The side box of a welding robot's turret holds a cable clamp and needs a removable cover. Spatter falls on it from above.

The box has an upright machined rim. Measure on it from the lower rear screw, x forward and z up.
- M5 threads at (0, 0), (0, 69), (57, 81), (177, 61) and (177, 35).
- The rim's outside spans x −9 to 186, z −15 to 92, its front corners cut from (134, −15) to (186, 25) and (186, 78) to (146, 92).
- The casting's top goes back 88 mm from the rim and rises to z 94.
- A 29 mm cable sleeve comes up through it, its rear side at x 139. For it, top and rim are open from x 119 to 176, and the clamp stands below this opening, 1 mm behind the rim's face. Its top slopes from z 78 at x 118 to z 59 at x 171; ahead of it the box is hollow to x 179.
- A clamp screw's 8.5 mm head at (121.3, 66.2) stands 4 mm out of the rim.
- An M16 blanking plug with a nut sits in the cover at (29, 55).

It carries no load. 1,500 a year.

Falling spatter would find the joint along the top of the rim, so a flat plate is not enough. I fold the top edge back over the casting: 86 mm deep, which roofs the joint from the rear as far as the sleeve's opening, and stays short of the box's rear edge. The flange stops at x 121, well clear of the sleeve. Ahead of it nothing is roofed: spatter falls on the clamp, rolls down its sloping top and can drop into the box through the gap of up to 8 mm at its front end, and fine grains can pass the 1 mm gap between clamp and cover. So the cover alone does not keep spatter out here. A collar of silicone-coated glass cloth, 120 mm across, must be tied round the sleeve, so that it lies over the opening and hangs over the cover's top edge.

With no load, 2 mm DC01 sheet is stiff enough, and the single fold stiffens it further. It is laser-cut, bent once with a 2 mm inner radius, tumbled and painted. No forming tool of its own is needed.

The face follows the rim, including its cut corners. Five 5.5 mm holes take the M5 screws. The plug has a 16.5 mm hole. A 10 mm hole lets the clamp screw's head show through, so the cover comes off without loosening the clamp.

The model, in FreeCAD:

```python
"""Turret cover. The origin is on the turret's axis at floor level, x forward and z up: the brief's lower rear screw is at x -35, z 203, and the rim's face at y -198."""

import math
import FreeCAD as App
import Part
from FreeCAD import Vector

X, Y = Vector(1, 0, 0), Vector(0, 1, 0)
CLEARANCE = 5.5  # M5
HEAD = 8.5  # ISO 4762: head

COVER = 2
UNION_HOLE = 16.5
CLAMP_HALF = 24
CLAMP_SPAN = 42
CLAMP_GAP = 1
SIDE_Y, SIDE_BACK, SIDE_TOP = -198, -110, 296
TURRET_CLAMP = App.Placement(Vector(106, SIDE_Y + CLAMP_GAP + CLAMP_HALF, 262), App.Rotation(Y, 20))
GAS_UNION_AT = Vector(-6, SIDE_Y - COVER, 258)
SIDE_SCREWS = [Vector(x, SIDE_Y - COVER, z) for x, z in [(142, 264), (142, 238), (-35, 203), (-35, 272), (22, 284)]]


def outline(corners):
    """A flat face from corners (point, radius), with rounded corners."""
    runs = []
    for i, (p, r) in enumerate(corners):
        if not r:
            runs.append([p])
            continue
        a = (corners[i - 1][0] - p).normalize()
        b = (corners[(i + 1) % len(corners)][0] - p).normalize()
        half = a.getAngle(b) / 2
        reach = r / math.tan(half)
        middle = p + (a + b).normalize() * (r / math.sin(half) - r)
        runs.append([p + a * reach, middle, p + b * reach])
    edges = []
    for i, run in enumerate(runs):
        if len(run) == 3:
            edges.append(Part.Arc(*run).toShape())
        edges.append(Part.makeLine(run[-1], runs[(i + 1) % len(runs)][0]))
    return Part.Face(Part.Wire(edges))


def hole(point, d):
    """The tool for a hole through the side, from its outer face."""
    return Part.makeCylinder(d / 2, COVER + 2, point - Y, Y)


# The section of bent sheet: (y, z, radius)
section = [
    (SIDE_Y, 188, 0),
    (SIDE_Y, SIDE_TOP + 2, COVER),
    (SIDE_BACK - 2, SIDE_TOP + 2, 0),
    (SIDE_BACK - 2, SIDE_TOP + 2 + COVER, 0),
    (SIDE_Y - COVER, SIDE_TOP + 2 + COVER, 2 * COVER),
    (SIDE_Y - COVER, 188, 0),
]
sheet = outline([(Vector(-60, y, z), r) for y, z, r in section]).extrude(X * 220)

# The side's outline: (x, z, radius)
face = [
    (-45, 188, 10),
    (99, 188, 12),
    (152, 228, 10),
    (152, 280, 8),
    (120, SIDE_TOP - 3, 8),
    (86, SIDE_TOP - 3, 1.5),
    (86, SIDE_TOP + 9, 0),
    (-45, SIDE_TOP + 9, 0),
]
blank = outline([(Vector(x, SIDE_Y - 5, z), r) for x, z, r in face]).extrude(Y * (5 - SIDE_Y))
cover = sheet.common(blank)

# The hole through which the clamp's screw shows
head_at = TURRET_CLAMP.multVec(Vector(-CLAMP_SPAN / 2, -CLAMP_HALF - CLAMP_GAP - COVER, 0))

holes = [hole(p, CLEARANCE) for p in SIDE_SCREWS]
holes += [hole(head_at, HEAD + 1.5), hole(GAS_UNION_AT, UNION_HOLE)]
cover = cover.cut(holes)

result = cover
Part.show(result)
```
